A robot's forearm carries the tilting wrist and its two motors, and 200 are needed a year for wet, gritty glass plants. From the wrist centre, its rear face lies 814 mm back, on a flange with a 160 mm recess 6 mm deep and with six M10 threads and a 6 mm dowel on a 186 mm circle; in front, a housing 146 mm wide tilts between a reducer (127 mm pilot, 160 mm flange seated 96 mm from the middle plane, twelve M6 screws on 144 mm) and a 100 x 18 mm bearing that starts 84 mm out on the other side. Two motors, 80 mm square and 165 mm long, lie across it at 205 and 295 mm, with belts outside, cables arrive through the rear, and a crash bends the rear end with 3,030 N m.

Weight here loads every joint behind it, and the shape is a tube that opens into a motor bay and a fork. I cast it in A356-T6 in sand, with one core for tube and bay and one for the fork.

The tube is about 176 mm across with a 6 mm wall, which the draft thins to 4.8 mm between its top or bottom and its sides, about 590 mm back. Toward the root, six flutes make room for the flange screws and their key. The ring left inside them, 168 mm across and 6 mm thick, has a modulus of 119,000 mm³, so the crash puts 3,030,000 / 119,000 = 25 MPa on it.

The fork is 152 mm wide inside, 3 mm clear of the tilting housing on each side, and 208 mm outside. Reducer seat and bearing seat are bored in one set-up, because they share the tilt axis.

Each motor enters by a window in its own side. At 90 mm pitch the two pass each other with 10 mm to spare. The outer faces are milled flat for the motor mounts and belt covers. The rear spigot has 0.12 mm of play, and the dowel sets the angle.

CAD program (build123d, mm):

```python
"""Forearm."""

import functools
import math
from bisect import bisect
from itertools import accumulate
from typing import NamedTuple
from build123d import *

DRAFT = 1.5
SLOPE = math.tan(math.radians(DRAFT))
STOCK = 3  # left on castings where they are machined
LEAD_IN = 0.8
DOWELLED_PLAY = 0.12  # where a dowel helps to locate it
TOOLING_D = 8  # holes by which a casting is screwed to its fixture
DRILL_POINT, TWIST_POINT = 140, 118  # carbide and high-speed steel
PITCH = {3: 0.5, 4: 0.7, 5: 0.8, 6: 1, 8: 1.25, 10: 1.5, 12: 1.75, 16: 2}
TAP_DRILL = {3: 2.5, 4: 3.3, 5: 4.2, 6: 5, 8: 6.8, 10: 8.5, 12: 10.2, 16: 14}
CLEARANCE = {3: 3.4, 4: 4.5, 5: 5.5, 6: 6.6, 8: 9, 10: 11, 12: 13.5, 16: 17.5}
COUNTERBORE = {3: 6.5, 4: 8, 5: 10, 6: 11, 8: 15, 10: 18, 12: 20, 16: 26}


def polar(r, degrees, about=(0, 0)):
    return (about[0] + r * math.cos(math.radians(degrees)), about[1] + r * math.sin(math.radians(degrees)))


def bolt_circle(pcd, count, start=0.0, about=(0, 0)):
    return [polar(pcd / 2, start + 360 * k / count, about) for k in range(count)]


def grid(us, vs):
    return [(u, v) for u in us for v in vs]


def both_sides(half):
    """A closed outline from its half with v >= 0."""
    return [*half, *((u, -v, *r) for u, v, *r in reversed(half) if v)]


def oblong(width, height, corner=0.0, about=(0, 0)):
    return [(about[0] + a * width / 2, about[1] + b * height / 2, corner) for a, b in ((1, -1), (1, 1), (-1, 1), (-1, -1))]


class StrainWave(NamedTuple):
    """A strain-wave unit with a crossed roller bearing and an input shaft; depths count from its output face."""

    outside: float
    pilot: float
    output: float
    flange_at: tuple
    length: float
    neck_to: float
    shaft: tuple  # diameter, shoulder, end, key width, keyway depth
    case_bolts: tuple
    output_bolts: tuple
    dowels: int
    ratio: int
    grams: int


J5_REDUCER = StrainWave(160, 127, 96, (52, 66), 66, 66, (19, 68, 92, 6, 2.8), (6, 144, 12, 15), (8, 56, 8, 16), 2, 100, 5600)
GROMMET_WALL = 1.5
AIR_TUBE = 8
SMALL_COUPLING = (12, 15)
ROOT_X, ROOT_THICK, ROOT_R, ROOT_PILOT, ROOT_MOUTH, ROOT_PCD = 814, 20, 103, 160, 142, 186
CHEEK_IN, CHEEK_OUT, FOREARM_WALL = 76, 104, 6
WRIST_OUTLINE = both_sides([(486, 0, 56), (340, 96, 170), (-101, 101, 97)])
CROTCH = both_sides([(128, 0, 200), (174, 150), (-150, 150)])
TUBE_ROWS = [(290, -88, 88, -90, 90, 5), (400, -89, 89, -92, 92, 3.4), (500, -88, 88, -90, 90, 2.3), (600, -88, 88, -88, 88, 2), (ROOT_X - 10, -92, 92, -92, 92, 2)]
FLUTE_R, FLUTE_AT, FLUTE_LENGTH = 13, 97, 230
J5_MOTOR_X, J6_MOTOR_X = 205, 295  # belts 560-5M and 740-5M
J5_OUTPUT = 44
COVER_SCREWS = {-1: [*grid((70,), (-54, 54)), *grid((225,), (-71, 71)), (408, 0)], 1: [*grid((105,), (-74, 74)), *grid((300,), (-68, 68)), (408, 0), *grid((-62.5,), (-62.5, 62.5))]}
CHEEK_BEARING = (65, 100, 18)
MOTOR_PLATE_SCREWS = grid((-56, 56), (-30, 30))


def trace(corners):
    """Round a closed outline, as (end point, centre of the arc or None, counter-clockwise). A corner (u, v, r) is rounded by r, or chamfered by -r."""
    path = []
    for before, corner, after in zip([corners[-1], *corners], corners, [*corners[1:], corners[0]]):
        here, r = Vector(*corner[:2]), corner[2] if len(corner) > 2 else 0
        back, on = (Vector(*before[:2]) - here).normalized(), (Vector(*after[:2]) - here).normalized()
        half = math.radians(back.get_angle(on)) / 2
        run = r / math.tan(half) if r > 0 else -r
        path.append((here + back * run, None, False))
        if r:
            centre = here + (back + on).normalized() * (r / math.sin(half)) if r > 0 else None
            path.append((here + on * run, centre, on.cross(back).Z > 0))
    return [step for last, step in zip([path[-1], *path], path) if (step[0] - last[0]).length > 1e-6]


def face_of(path):
    edges = []
    for (start, _, _), (end, centre, _) in zip([path[-1], *path], path):
        if centre is None:
            edges.append(Edge.make_line(start, end))
        else:
            edges.append(Edge.make_three_point_arc(start, centre + ((start + end) / 2 - centre).normalized() * (start - centre).length, end))
    face = Face(Wire(edges))
    return face if face.normal_at().Z > 0 else -face


def sketch(corners, on=Plane.XY):
    return on * face_of(trace(corners))


def turn(profile, on=Plane.XY, mode=Mode.ADD):
    """Revolves a profile of (radius, height) about the plane's normal."""
    revolve(sketch(profile, Plane(on.origin, on.x_dir, -on.y_dir)), Axis(on.origin, on.z_dir), mode=mode)


def ring(inner, outer, z0, z1, edge=0.0):
    """The profile of a ring, from its diameters."""
    return [(inner / 2, z0), (outer / 2, z0, -edge), (outer / 2, z1, -edge), (inner / 2, z1)]


def bore(steps, on=Plane.XY):
    """Cuts a stepped bore down from the plane: (diameter, depth) of each step, or (diameter, depth, True) for a seat with a lead-in."""
    profile, top = [(0, 0)], 0
    for d, depth, *seat in steps:
        profile += [(d / 2 + LEAD_IN, top), (d / 2, top - LEAD_IN)] if seat else [(d / 2, top)]
        profile.append((d / 2, -depth))
        top = -depth
    turn([*profile, (0, top)], on, Mode.SUBTRACT)


def facing(way, level, about=(0, 0)):
    """The plane of a face that looks along "+X" to "-Z", at that coordinate."""
    sign, (a, b) = 1 if way[0] == "+" else -1, about
    origin, across, normal = {"X": ((level, a, b), (0, 1, 0), (sign, 0, 0)), "Y": ((a, level, b), (1, 0, 0), (0, sign, 0)), "Z": ((a, b, level), (1, 0, 0), (0, 0, sign))}[way[1]]
    return Plane(origin, across, normal)


class Holes(NamedTuple):
    """Like holes in one face. kind: tapped, tapped through, clear, counterbored, countersunk, drilled or reamed; sunk: depth of a counterbore; fine: a fine thread's pitch."""

    kind: str
    size: float
    depth: float
    face: Plane
    spots: list
    sunk: float = 0
    angle: float = DRILL_POINT
    fine: float = 0

    @property
    def pitch(self):
        return self.fine or PITCH[self.size]

    @property
    def drill(self):
        if self.fine:
            return self.size - self.fine
        return {"tapped": TAP_DRILL, "tapped through": TAP_DRILL, "drilled": {}, "reamed": {}}.get(self.kind, CLEARANCE).get(self.size, self.size)

    @property
    def full_depth(self):
        """How deep the drill cuts its full diameter."""
        return self.depth + (3 * self.pitch if self.kind == "tapped" else 1.5 if self.kind == "reamed" else 0.5)

    @property
    def point(self):
        return self.drill / 2 / math.tan(math.radians(self.angle / 2))

    @property
    def seats(self):
        """Where a screw's head bears."""
        return [self.face.location * Pos(*spot, -self.sunk) for spot in self.spots]

    def profile(self):
        r, m, end = self.drill / 2, self.size, self.full_depth
        if self.kind == "tapped":
            wall = [(m / 2, 0), (m / 2, -self.depth), (r, -self.depth), (r, -end)]
        elif self.kind == "tapped through":
            wall = [(m / 2, 0), (m / 2, -end)]
        elif self.kind == "counterbored":
            wall = [(COUNTERBORE[m] / 2, 0), (COUNTERBORE[m] / 2, -self.sunk), (r, -self.sunk), (r, -end)]
        elif self.kind == "countersunk":
            wall = [(1.125 * m, 0), (r, r - 1.125 * m), (r, -end)]
        else:
            wall = [(r, 0), (r, -end)]
        return [(0, 0), *wall, (0, -end - self.point)]


def zero_hole(face):
    """Both links of a joint have one. At the joint's zero the two are parallel and take a two-pin gauge, by which the encoder is set."""
    return Holes("reamed", 6, 6, face, [(0, 0)], angle=TWIST_POINT)


def drill(*patterns):
    for holes in patterns:
        tool = Solid.revolve(sketch(holes.profile(), Plane.XZ), 360, Axis.Z)
        add([holes.face.location * Pos(*spot) * tool for spot in holes.spots], mode=Mode.SUBTRACT)


def edges_on(shape, plane):
    return [e for e in shape.edges() if all(abs(plane.to_local_coords(e @ t).Z) < 1e-4 for t in (0, 0.3, 0.7))]


def drafted(corners, on, up, down=0.0, edge=0.0):
    """A block that narrows by the draft to both sides of the plane, with its end edges rounded."""
    with BuildPart() as block:
        for reach in filter(None, (up, -down)):
            extrude(sketch(corners, on), abs(reach), dir=on.z_dir * math.copysign(1, reach), taper=DRAFT)
        if edge:
            fillet([e for reach in filter(None, (up, -down)) for e in edges_on(block.part, on.offset(reach))], edge)
    return block.part


def section(x, y0, y1, z0, z1, n, mid, slope):
    """The outline across X at x: y0 to y1 wide at height mid, z0 to z1 high. n: 2 an ellipse, 6 nearly square. Both halves lean in from mid by slope."""
    y, half, edges = (y0 + y1) / 2, (y1 - y0) / 2, []
    for high in (z1 - mid, z0 - mid):
        lean = max(slope * abs(high), 3.5)
        turns = [k * math.pi / 400 for k in range(401)]
        rise = [abs(math.sin(t)) ** (2 / n) if 0 < k < 400 else 0 for k, t in enumerate(turns)]
        fine = [Vector(x, y + (half - lean * r) * math.copysign(abs(math.cos(t)) ** (2 / n), math.cos(t)), mid + high * r) for t, r in zip(turns, rise)]
        run = [0, *accumulate((b - a).length for a, b in zip(fine, fine[1:]))]
        spots = [(bisect(run, s := run[-1] * k / 16) - 1, s) for k in range(1, 16)]
        points = [fine[0], *(fine[i] + (fine[i + 1] - fine[i]) * ((s - run[i]) / (run[i + 1] - run[i])) for i, s in spots), fine[-1]]
        ways = [Vector(0, -lean, way * high).normalized() * (run[-1] / 16) for way in (1, -1)]
        edges.append(Edge.make_spline(points, ways, parameters=list(range(17)), scale=False))
    return Wire(edges)


def even(rows, count=14):
    """Rows at even steps, on curves that pass through the given ones and never overshoot them."""
    steps = [b[0] - a[0] for a, b in zip(rows, rows[1:])]
    rates = [[(v - u) / h for u, v in zip(a, b)] for a, b, h in zip(rows, rows[1:], steps)]
    slopes = [rates[0], *([2 * p * q / (p + q) if p * q > 0 else 0 for p, q in zip(a, b)] for a, b in zip(rates, rates[1:])), rates[-1]]
    out = []
    for i in range(count):
        s, k = i * sum(steps) / (count - 1), 0
        while k < len(steps) - 1 and s > steps[k]:
            s, k = s - steps[k], k + 1
        t, h = s / steps[k], steps[k]
        out.append([(1 + 2 * t) * (1 - t) ** 2 * a + t * (1 - t) ** 2 * h * p + t * t * (3 - 2 * t) * b + t * t * (t - 1) * h * q for a, b, p, q in zip(rows[k], rows[k + 1], slopes[k], slopes[k + 1])])
    return out


def body(rows, mid, wall=0.0, at=Plane.XY):
    """A smooth solid along X through rows (x, y0, y1, z0, z1, n), parted at z = mid; with wall, the room inside it."""
    return Solid.make_loft([at * section(x, y0 + wall, y1 - wall, z0 + wall, z1 - wall, n, mid, SLOPE) for x, y0, y1, z0, z1, n in even(rows)])


def passage(coupling):
    """The hole that lets a lead through with its connector on."""
    return coupling[1] + 2


def case_circle(unit):
    _, pcd, count, first = unit.case_bolts
    return bolt_circle(pcd, count, first)


def case_taps(unit, face, depth):
    return Holes("tapped", unit.case_bolts[0], depth, face, case_circle(unit))


ROOT_BOLTS, ROOT_DOWEL = bolt_circle(ROOT_PCD, 6), [(0, ROOT_PCD / 2)]
ROOT_FACE = facing("+X", ROOT_X)
ROOT_SPIGOT = [(ROOT_R + 1, ROOT_X), ((ROOT_PILOT - DOWELLED_PLAY) / 2, ROOT_X), ((ROOT_PILOT - DOWELLED_PLAY) / 2, ROOT_X + 5, -1.6)]
ROOT_HOLES = Holes("clear", 10, ROOT_THICK, facing("-X", ROOT_X - ROOT_THICK), ROOT_BOLTS)
ROOT_DOWEL_HOLE = Holes("reamed", 6, 9, ROOT_FACE, [(u, -v) for u, v in ROOT_DOWEL])
SIDES = {side: facing("+Y" if side > 0 else "-Y", side * CHEEK_OUT) for side in (-1, 1)}
MOTOR_X = {-1: J6_MOTOR_X, 1: J5_MOTOR_X}
J5_SHELF = J5_OUTPUT + J5_REDUCER.flange_at[0]
CHEEK_BORES = {-1: [(CHEEK_BEARING[1], CHEEK_OUT - CHEEK_IN + 1, True)], 1: [(J5_REDUCER.outside + 2, CHEEK_OUT - J5_SHELF), (J5_REDUCER.pilot, CHEEK_OUT - CHEEK_IN + 1, True)]}
J5_CASE_TAPS = case_taps(J5_REDUCER, facing("+Y", J5_SHELF), 13)
PLATE_SCREW_TAPS = {side: Holes("tapped through", 6, 12, SIDES[side], [(MOTOR_X[side] + u, v) for u, v in MOTOR_PLATE_SCREWS]) for side in SIDES}
COVER_TAPS = {side: Holes("tapped", 4, 8.5, SIDES[side], COVER_SCREWS[side]) for side in SIDES}
MOTOR_WINDOW = [(46, -44, 6), (46, 44, 6), (24, 44, 4), (24, 67, 6), (-24, 67, 6), (-24, 44, 4), (-46, 44, 6), (-46, -44, 6)]
TOOL_LINE_HOLES = [Holes("drilled", d, 36, facing("+Z", z), [(350, y)]) for d, y, z in ((AIR_TUBE + 2 * GROMMET_WALL, 36, 92), (passage(SMALL_COUPLING), 56, 90))]  # air and signals to the tool
CHEEK_POCKET = both_sides([(126, 87, 14), (-90, 90, 87)])
MOTOR_BAY = both_sides([(450, 0, 60), (335, 86, 150), (164, 88, 10), (137.5, 0, 200)])
FOREARM_TOOLING = {side: Holes("reamed", TOOLING_D, 12 + STOCK, SIDES[side].offset(STOCK), [*grid((MOTOR_X[-side],), (-36, 36)), *grid((MOTOR_X[-side] + 35 * side,), (-30, 30))]) for side in SIDES}  # behind the motor windows
LOOM_CLAMP_HOLE = Holes("clear", 6, 12, SIDES[1], [(392, 0)])
FOREARM_ZERO = zero_hole(facing("+Z", 98, (0, -92)))


def flute(angle):
    """Room for a flange screw and its key. It runs out along the tube and lies open toward the nearer side, for the draft."""
    out = math.copysign(40, math.cos(math.radians(angle)))
    sections = []
    for x, at in ((ROOT_X - ROOT_THICK, FLUTE_AT), (ROOT_X - ROOT_THICK - 70, FLUTE_AT), (ROOT_X - ROOT_THICK - FLUTE_LENGTH, FLUTE_AT + 6)):
        y, z = polar(at, angle)
        lip = y - math.copysign(FLUTE_R, out)
        sections.append(sketch([(lip, z - FLUTE_R, FLUTE_R - 1), (lip, z + FLUTE_R, FLUTE_R - 1), (y + out, z + FLUTE_R + 2), (y + out, z - FLUTE_R - 2)], facing("+X", x)))
    return Solid.make_loft([s.outer_wire() for s in sections], ruled=True)


@functools.cache
def forearm_skin():
    with BuildPart() as skin:
        add(body(TUBE_ROWS, 0, at=Plane.XZ))
        add([flute(60 * k) for k in range(6)], mode=Mode.SUBTRACT)
        add(drafted(WRIST_OUTLINE, Plane.XZ, CHEEK_OUT + STOCK, CHEEK_OUT + STOCK, edge=8))
        turn([(0, ROOT_X - ROOT_THICK), (ROOT_R, ROOT_X - ROOT_THICK, 1.5), (ROOT_R, ROOT_X + 3.5), (0, ROOT_X + 6.5)], facing("+X", 0))
    return skin.part


@functools.cache
def fork_room():
    with BuildPart() as room:
        extrude(sketch(CROTCH, Plane.XZ), CHEEK_IN, both=True)
        fillet([e for side in SIDES for e in edges_on(room.part, Plane.XZ.offset(side * CHEEK_IN)) if e.center().X > 100], 14)
        for side in SIDES:
            turn(ring(0, CHEEK_BORES[side][-1][0] - 2 * STOCK, CHEEK_IN - CHEEK_OUT - 1, STOCK), SIDES[side])
        with BuildPart():
            add(drafted(CHEEK_POCKET, Plane.XZ.offset(CHEEK_IN - 1), 15, edge=5))
            turn([(0, CHEEK_IN - 2), (58, CHEEK_IN - 2), (60, CHEEK_IN + 15), (0, CHEEK_IN + 15)], Plane.XZ, Mode.SUBTRACT)
    return room.part


@functools.cache
def forearm_room():
    """The tube, the motor bay and its two windows."""
    with BuildPart() as room:
        extrude(sketch(MOTOR_BAY, Plane.XZ), CHEEK_OUT - 12, both=True)
        fillet([e for side in SIDES for e in edges_on(room.part, Plane.XZ.offset(side * (CHEEK_OUT - 12)))], 5)
        turn([(0, 330), (88 - FOREARM_WALL, 330), (88 - FOREARM_WALL, 590), (78, ROOT_X - 90), (78, ROOT_X - ROOT_THICK, 5), (ROOT_MOUTH / 2, ROOT_X - ROOT_THICK), (ROOT_MOUTH / 2, ROOT_X + 8), (0, ROOT_X + 8)], facing("+X", 0))
        for side in SIDES:
            extrude(sketch([(MOTOR_X[side] + u, v, r) for u, v, r in MOTOR_WINDOW], Plane.XZ), CHEEK_OUT + STOCK, dir=(0, side, 0))
        extrude(sketch(oblong(36, 80, 8, (J5_MOTOR_X - 47, 0)), Plane.XZ.offset(12 - CHEEK_OUT)), 8)
    return room.part


with BuildPart() as forearm:
    add(forearm_skin())
    add([fork_room(), forearm_room()], mode=Mode.SUBTRACT)
    for face in SIDES.values():
        split(bisect_by=-face)
    for side in SIDES:
        bore(CHEEK_BORES[side], SIDES[side])
    turn([*ROOT_SPIGOT, (0, ROOT_X + 5), (0, ROOT_X + 9), (ROOT_R + 1, ROOT_X + 9)], facing("+X", 0), Mode.SUBTRACT)
    drill(ROOT_HOLES, ROOT_DOWEL_HOLE, J5_CASE_TAPS, *PLATE_SCREW_TAPS.values(), *COVER_TAPS.values(), *TOOL_LINE_HOLES, *FOREARM_TOOLING.values(), LOOM_CLAMP_HOLE, FOREARM_ZERO)

result = forearm.part
```
